This is the left wall of a tracked slope mower's frame; 600 are needed a year. From the ground under the middle wheel, y rearward and z up, it meets:
a track beam at z 149 to 153, y ±235; a 40 mm high rail inside, centred on z 318 and interrupted from y 116 to 220 for the gear motor; a closed cross tube at y −377, z 318; and an electric box at y 305 to 435, z 280 to 570.
It carries a gear motor at y 168, z 300 (50 mm pilot, four M8 on a 72 mm circle), with 1,200 N acting 86 mm outside the wall, where separate gussets and a doubler help; two lift pins with 16 mm squares at y −322 and −40, z 318; a 92 mm air filter at y 372, z 458 (M4 on an 82.5 mm square); and a throttle on M5 at y 350 and 400, z 542.
The hood runs from y −441 to −36, with M6 screws at (−428, 330), (−428, 410), (−373, 464), (−237, 522) and (−92, 553).

Many interfaces have to share one datum, so I put them all in one laser-cut sheet of 3 mm S235. It is 876 mm long and reaches from z 149 to 570.

The hood and the electric box support the top edge at both ends, but the bay between them is open. A 25 mm flange folded inward along 333 mm stiffens that free edge. It is the only bend, with relief notches at its ends.

The large windows start at z 340 and 348. The rail's top is at 338, so no window cuts into the sheet where the rail is welded to it. The front lower edge steps up to z 280, ahead of the track beam.

Square holes of 16.5 mm keep the lift pins from turning while their nuts are tightened. Fourteen radial slots let the filter's air through, and a 12 mm hole vents the closed cross tube during welding and coating. Cut edges are brushed back 0.35 mm, because hands and cables meet them.

CAD program (FreeCAD, mm):

```python
"""Left side plate. Its outer face is at x = 0, the machine's inside toward -x; y and z run from the ground under the middle wheel."""

import math
import FreeCAD as App
import Part
from FreeCAD import Vector

SIDES = (1, -1)  # left, right
CLEAR = {3: 3.4, 4: 4.5, 5: 5.5, 6: 6.6, 8: 9, 10: 11, 12: 13}  # clearance holes
SHEET_EDGE = 0.35  # cut edges of pieces too large for the tumbler are brushed back so far, in the flat
NOSE = -441
TAIL = 435
TOP = 570
SIDE_T, SIDE_BEND, SIDE_FLANGE = 3, 3, 25
CHIN, SILL, SILL_END, TAIL_FOOT = 280, 340, -235, (300, 270)  # z of the front lower edge and of the front window's; y of the step down to the foot; y and z where the rear lower edge's slope starts and ends
PILLAR = (-107, -68)
BAY_WINDOW = (348, 543)
ARCH = 36  # depth of the side plate over the front window
FAN_AT, GRILLE_SLOTS = (372, 458), 14
VENT_AT, VENT_D = (-372, 307), 12
RAIL_Z = 318
HOOD_T = 2
HOOD_BEND = 2
BROW = 438
HOOD_R, HOOD_FRONT, HOOD_REAR = 800, 33, 3  # its radius, and its slope at each end
HOOD_LEAD, HOOD_RUN = 8, 4  # flats before and after the curve
HOOD_CY = NOSE + HOOD_LEAD * math.cos(math.radians(HOOD_FRONT)) + HOOD_R * math.sin(math.radians(HOOD_FRONT))
HOOD_CZ = BROW + HOOD_LEAD * math.sin(math.radians(HOOD_FRONT)) - HOOD_R * math.cos(math.radians(HOOD_FRONT))
HOOD_SCREW_IN, HOOD_SCREW_Z, HOOD_SCREW_ANGLES = 13, (330, 410), (28.4, 17.6, 6.8)
DRIVE_Y = 168
DRIVE_Z = 300
BEAM_T = 4
BEAM_TOP = 153
NOSE_D, FLANGE_PCD = 50, 72  # the gear motor's pilot and bolt circle
FRONT_PIVOT, REAR_PIVOT, PIVOT_Z = -322, -40, RAIL_Z
PIN_SQUARE = 16
BOX_Y = 305
THROTTLE_AT = (375, 542)
THROTTLE_BOLTS = 50


class Via(tuple):
    """A point that the edge between two corners bulges through."""


def rounding(p, r, before, after):
    """Start, middle and end of the rounding of corner p. Each side is (a point along it, its centre if it is an arc); one at most is an arc."""
    ways = []
    for toward, centre in (before, after):
        way = toward - p
        if centre is not None:
            radial = (p - centre).normalize()
            way = way - radial * way.dot(radial)
        ways.append(way.normalize())
    if before[1] is None and after[1] is None:
        half = ways[0].getAngle(ways[1]) / 2
        middle = p + (ways[0] + ways[1]).normalize() * (r / math.sin(half))
        ends = [p + way * (r / math.tan(half)) for way in ways]
    else:
        line = 0 if before[1] is None else 1
        centre = (before, after)[1 - line][1]
        along, other = ways[line], ways[1 - line]
        normal = (other - along * other.dot(along)).normalize()
        radius = (p - centre).Length
        reach = radius - r if along.dot(centre - p) > 0 else radius + r
        w = p + normal * r - centre
        h = w.dot(along)
        root = math.sqrt(h * h - w.dot(w) + reach * reach)
        t = min(-h - root, -h + root, key=abs)
        middle = p + normal * r + along * t
        ends = [p + along * t, centre + (middle - centre).normalize() * radius]
        if line == 1:
            ends.reverse()
    return ends[0], middle + (p - middle).normalize() * r, ends[1]


def outline(*points):
    """A face at x = 0 from corners (y, z), or (y, z, radius) where they are rounded."""
    n = len(points)
    at = [Vector(0, p[0], p[1]) for p in points]

    def side(k, step):
        j = (k + step) % n
        if isinstance(points[j], Via):
            return at[j], Part.Circle(at[k], at[j], at[(k + 2 * step) % n]).Center
        return at[j], None

    corners = {}
    for k, p in enumerate(points):
        if not isinstance(p, Via):
            corners[k] = rounding(at[k], p[2], side(k, -1), side(k, 1)) if len(p) > 2 else (at[k],)
    edges = []
    for k, corner in corners.items():
        if len(corner) > 1:
            edges.append(Part.Arc(*corner).toShape())
        j = (k + 1) % n
        if j in corners:
            edges.append(Part.LineSegment(corner[-1], corners[j][0]).toShape())
        else:
            edges.append(Part.Arc(corner[-1], at[j], corners[(k + 2) % n][0]).toShape())
    return Part.Face(Part.Wire(edges))


def disc(at, r):
    """A round face at x = 0."""
    return Part.Face(Part.Wire([Part.makeCircle(r, Vector(0, at[0], at[1]), Vector(1, 0, 0))]))


def polar(r, angle, about=(0, 0)):
    return about[0] + r * math.cos(math.radians(angle)), about[1] + r * math.sin(math.radians(angle))


def tangents(circles):
    """For circles ((u, v), r) in anticlockwise order: the outward direction of the straight run from each to the next."""
    return [math.degrees(math.atan2(b[1] - a[1], b[0] - a[0]) - math.acos((ra - rb) / math.dist(a, b))) for (a, ra), (b, rb) in zip(circles, circles[1:] + circles[:1])]


def band(circles):
    """The face inside a band drawn round circles ((u, v), r), given anticlockwise."""
    out, points = tangents(circles), []
    for (c, r), a, b in zip(circles, out[-1:] + out, out):
        points += [polar(r, a, c), Via(polar(r, a + (b - a) % 360 / 2, c)), polar(r, b, c)]
    return outline(*points)


def on_hood(angle, under=0):
    """(y, z) of the hood where it slopes by that angle, so far under its outer face."""
    return polar(HOOD_R - under, 90 + angle, (HOOD_CY, HOOD_CZ))


def hood_angle(y, under=0):
    return math.degrees(math.asin((HOOD_CY - y) / (HOOD_R - under)))


HOOD_END = polar(HOOD_RUN, HOOD_REAR, on_hood(HOOD_REAR))
HOOD_SCREWS = [(NOSE + HOOD_SCREW_IN, z) for z in HOOD_SCREW_Z] + [on_hood(a, HOOD_SCREW_IN) for a in HOOD_SCREW_ANGLES]
FLANGE_BOLTS = [polar(FLANGE_PCD / 2, 45 + 90 * k, (DRIVE_Y, DRIVE_Z)) for k in range(4)]
PIVOTS = (FRONT_PIVOT, REAR_PIVOT)
THROTTLE_SCREWS = [(THROTTLE_AT[0] + k * THROTTLE_BOLTS / 2, THROTTLE_AT[1]) for k in SIDES]


def gearbox_holes():
    return [disc((DRIVE_Y, DRIVE_Z), NOSE_D / 2 + 0.25)] + [disc(at, CLEAR[8] / 2) for at in FLANGE_BOLTS]


FAN_P = 82.5  # pitch of the four screw holes

fold, foot = TOP - SIDE_T - SIDE_BEND, BEAM_TOP - BEAM_T
start, end, relief = HOOD_END[0] + 4, BOX_Y - 4, fold - 4
low, high = BAY_WINDOW
brow = NOSE + 33

sheet = outline((NOSE, CHIN, 22), (NOSE, BROW, HOOD_T + HOOD_BEND), on_hood(HOOD_FRONT), Via(on_hood((HOOD_FRONT + HOOD_REAR) / 2)), on_hood(HOOD_REAR), HOOD_END,
                (HOOD_END[0], relief, 1.5), (start, relief, 1.5), (start, fold),
                (end, fold), (end, relief, 1.5), (BOX_Y, relief, 1.5), (BOX_Y, TOP), (TAIL, TOP, 3), (TAIL, TAIL_FOOT[1], 20), (TAIL_FOOT[0], foot), (SILL_END, foot), (SILL_END, CHIN, 40))

front, rear = hood_angle(brow, ARCH), hood_angle(PILLAR[0], ARCH)
holes = [
    outline((-370, SILL, 2), (PILLAR[0], SILL, 6), (*on_hood(rear, ARCH), 6), Via(on_hood((front + rear) / 2, ARCH)), (*on_hood(front, ARCH), 20), (brow, 370, 3), Via((-384, 362))),  # front window
    outline((PILLAR[1], high, 10), (160, high, 4), Via((195, 458)), (280, 423), (298, 423, 8), (298, low, 8), (116, low, 4), Via((40, 414)), (PILLAR[1], 452, 6)),  # bay window
    outline((-60, 345, 4), (-60, 408, 4), Via((10, 390)), (68, 345, 3)),  # window under the arch
    outline((208, high, 4), (284, high, 4), (284, 466, 4), Via((230, 489))),  # quarter window
]
for k in range(GRILLE_SLOTS):
    angle = 360 / GRILLE_SLOTS * k
    holes.append(band([(polar(17, angle, FAN_AT), 1.6), (polar(40, angle, FAN_AT), 3.2)]))  # fan grille
holes += [disc((FAN_AT[0] + i * FAN_P / 2, FAN_AT[1] + j * FAN_P / 2), CLEAR[4] / 2) for i in SIDES for j in SIDES]
holes += [disc(at, CLEAR[6] / 2) for at in HOOD_SCREWS]
holes += gearbox_holes()
half = (PIN_SQUARE + 0.5) / 2
for y in PIVOTS:
    holes.append(outline((y - half, PIVOT_Z - half, 1.5), (y + half, PIVOT_Z - half, 1.5), (y + half, PIVOT_Z + half, 1.5), (y - half, PIVOT_Z + half, 1.5)))
holes.append(disc(VENT_AT, VENT_D / 2))  # vents the cross member
holes += [disc(at, CLEAR[5] / 2) for at in THROTTLE_SCREWS]
plate = sheet.cut(holes).extrude(Vector(-SIDE_T, 0, 0))

# The bend and the flange along the top
bend_x = -SIDE_T - SIDE_BEND
outer = polar(SIDE_BEND + SIDE_T, 45, (bend_x, fold))
inner = polar(SIDE_BEND, 45, (bend_x, fold))
a, b = Vector(0, start, fold), Vector(bend_x, start, TOP)
c, d = Vector(-SIDE_FLANGE, start, TOP), Vector(-SIDE_FLANGE, start, TOP - SIDE_T)
e, f = Vector(bend_x, start, TOP - SIDE_T), Vector(-SIDE_T, start, fold)
section = Part.Wire([
    Part.Arc(a, Vector(outer[0], start, outer[1]), b).toShape(),
    Part.LineSegment(b, c).toShape(),
    Part.LineSegment(c, d).toShape(),
    Part.LineSegment(d, e).toShape(),
    Part.Arc(e, Vector(inner[0], start, inner[1]), f).toShape(),
    Part.LineSegment(f, a).toShape(),
])
flange = Part.Face(section).extrude(Vector(0, end - start, 0))
plate = plate.fuse(flange).removeSplitter()


def is_rim(edge):
    """Whether an edge runs along the rim of the sheet, not through its thickness or along the bend."""
    at = edge.CenterOfMass
    if at.x < -SIDE_FLANGE + 0.01:
        return abs(at.z - (TOP - SIDE_T / 2)) > 0.01
    through = abs(at.x + SIDE_T / 2) < 0.01
    along_bend = abs(edge.Length - (end - start)) < 0.01 and at.z > fold - 0.01
    return not through and not along_bend


result = plate.makeChamfer(SHEET_EDGE, [edge for edge in plate.Edges if is_rim(edge)])
Part.show(result)
```
